- Holds two small plug connectors upright in the neck of a motor's signal receptacle, so that they can't rattle or pull on their leads.
- Neck: a smooth round bore of 16 mm, which is the datum.
- Resolver connector: a body of 3.95 × 5.2 mm, its middle 2.5 mm to one side of the bore's axis.
- Sensor connector: 2.7 × 3.95 mm, 3.5 mm to the other side. The longer sides of both stand across the line that joins them.
- Height of the bodies in the neck: 6.6 mm, of which the lowest 3.3 mm must stay free for latches.
- Pushed in by hand once the leads are connected, and pulled out for service.
- Warm motor, no moving load; 1,000 a year.

The connectors need a soft grip that a hand can push in and pull out again. A flat rubber disc gives that without screws or clips. NBR sheet, cut on a steel-rule die, suits 1,000 a year, where a mould for a shaped plug would not pay.

The disc is 16.5 mm across, so the 16 mm neck squeezes it by 0.5 mm and friction holds it. The two windows are also 0.5 mm smaller than the connectors: 3.45 × 4.7 mm and 2.2 × 3.45 mm. Their corners have a 0.5 mm radius, which keeps the rubber from tearing there.

A web of about 3.2 mm stays between the windows, so each connector is gripped on all four sides.

At 2 mm thick, the disc fits in the 3.3 mm above the latches and still bends easily as it goes in.

The part in build123d (millimetres):

```python
"""Signal grommet."""

from build123d import *

SOCKET_Y = 14
SOCKET_BORE = 16
RESOLVER_PLUG = (2, 3, 1.25, 11, (2.5, -SOCKET_Y, 50))
SENSOR_PLUG = (1, 2, 1.25, 11, (-3.5, -SOCKET_Y, 50))
PLUG_WALL = 0.6
GROMMET_T = 2
GROMMET_GRIP = 0.5
GROMMET_R = 0.5


def plug_size(plug):
    columns, rows, pitch, length, _ = plug
    return (columns - 1) * pitch + max(pitch, 1.5) + 2 * PLUG_WALL, (rows - 1) * pitch + max(pitch, 1.5) + 2 * PLUG_WALL, length


def grommet_window(plug):
    """Where a grommet grips a socket: its middle's x, width and depth."""
    width, depth, _ = plug_size(plug)
    return plug[4][0], width - GROMMET_GRIP, depth - GROMMET_GRIP


def grommet(*plugs):
    with BuildPart() as disc:
        with BuildSketch():
            Circle((SOCKET_BORE + GROMMET_GRIP) / 2)
            for x, width, depth in map(grommet_window, plugs):
                with Locations((x, 0)):
                    RectangleRounded(width, depth, GROMMET_R, mode=Mode.SUBTRACT)
        extrude(amount=GROMMET_T)
    return disc.part


result = grommet(RESOLVER_PLUG, SENSOR_PLUG)
```
